This part pulls 8 mm component tape, paper or plastic and 0.2 to 1.0 mm thick, by its edge holes: 1.5 +0.1/0 mm, at a pitch of 4 ±0.1 mm, with their line up to 0.1 mm off to either side. One hole must pass for every 12 degrees of turn. It is clamped against the flat back of a 31 mm gear, and the hole line runs 0.5 mm behind that face.

A 13 h6 hub on the gear centres it, with at most 0.02 mm of play allowed. Three M2 countersunk screws hold it from behind on a 10 mm radius; their 90-degree heads are 3.5 mm across and 0.85 mm high and must not stand proud. Seen from the gear, one screw lies 3 degrees clockwise of a tape hole's position. A jam puts 20 N on one hole. A camera on the gear side has to recognise the first position. Yearly need: 2,000, in dusty room air.

Twelve degrees a hole gives 30 pins. With the middle of a 0.6 mm tape on the 38.2 mm pitch circle, the rim is 37.6 mm across.

Paper wears pins, so I use hardened stainless 420. The wheel is 1.0 mm thick; at 1.2 mm the pins would touch a hole that is 0.1 mm aside. They are about 0.85 mm wide at the rim and 1.3 mm high, with rounded noses and 0.15 mm edge radii so that they don't notch the tape.

At this volume a fine-blanking die beats wire-cutting some 200 mm of outline per wheel. It needs 0.25 mm corner radii, which would lift the tape at the pin roots, so a 45-degree relief beside each pin sinks them to rim level. The bore is ground to 13 H5 after hardening, for 0.019 mm of play at most.

Countersinks 3.7 mm across take the screw heads flush. A 1.5 mm hole at 17 mm radius, outside the gear's edge, marks the first pin.

The model, in build123d:

```python
"""Pin wheel. Underside on z = 0, first pin on +x."""

from math import isclose, pi
from build123d import *

TAPE_PITCH = 4
TAPE_T = 0.6  # midway between tapes of 0.2 and 1.0
PINS = 30
RIM_R = (PINS * TAPE_PITCH / pi - TAPE_T) / 2  # the middle of the tape lies on the pitch circle
WHEEL_T = 1
PIN_H = 1.3
PIN_W = 0.9
PIN_TIP_W = 0.7
TIP_R = RIM_R + PIN_H
BLANK_R = TIP_R + 0.1  # over the pins before their noses are ground
PIN_NOSE_R = WHEEL_T / 2
PIN_EDGE_R = 0.15  # barrel-polished, so that no corner notches the tape
RELIEF = 0.5  # a notch of 45 degrees beside each pin, so that the tape lies flat on the rim
PIN_ROOT_R = RIM_R - RELIEF
CORNER_R = 0.25  # all round the fine-blanked outline
INDEX_D = 1.5  # marks the first pin
INDEX_R = 17
WHEEL_BORE = 13  # ground to H5
SCREWS = 3
SCREW_CIRCLE_R = 10
SCREW_ANGLE = -3  # from the first pin
SCREW_D = 2
HEAD_H = 0.85
CLEARANCE_D = 2.4
COUNTERSINK_D = SCREW_D + 2 * HEAD_H  # the heads lie flush

with BuildPart() as wheel:
    with BuildSketch() as outline:
        Circle(RIM_R)
        with PolarLocations(PIN_ROOT_R, PINS):
            Polygon((0, PIN_W / 2), (0, -PIN_W / 2), (RELIEF, -PIN_W / 2 - RELIEF),
                    (RELIEF, PIN_W / 2 + RELIEF), align=None, mode=Mode.SUBTRACT)
            Polygon((0, PIN_W / 2), (0, -PIN_W / 2), (BLANK_R - PIN_ROOT_R, -PIN_TIP_W / 2),
                    (BLANK_R - PIN_ROOT_R, PIN_TIP_W / 2), align=None)
        fillet(outline.vertices(), CORNER_R)
    extrude(amount=WHEEL_T)
    Hole(WHEEL_BORE / 2)
    with Locations((INDEX_R, 0)):
        Hole(INDEX_D / 2)
    with PolarLocations(SCREW_CIRCLE_R, SCREWS, SCREW_ANGLE), Locations(Rot(X=180)):
        CounterSinkHole(CLEARANCE_D / 2, COUNTERSINK_D / 2, counter_sink_angle=90)
    with BuildSketch(Plane.XZ):  # the pins' noses
        with Locations((0, PIN_NOSE_R)):
            SlotOverall(2 * TIP_R, WHEEL_T)
        split(bisect_by=Plane.YZ)
    revolve(axis=Axis.Z, mode=Mode.INTERSECT)
    rim = wheel.edges().filter_by(GeomType.CIRCLE).filter_by(lambda edge: isclose(edge.radius, RIM_R))
    fillet(rim, PIN_EDGE_R)  # runs on through the reliefs and over each pin

result = wheel.part
```
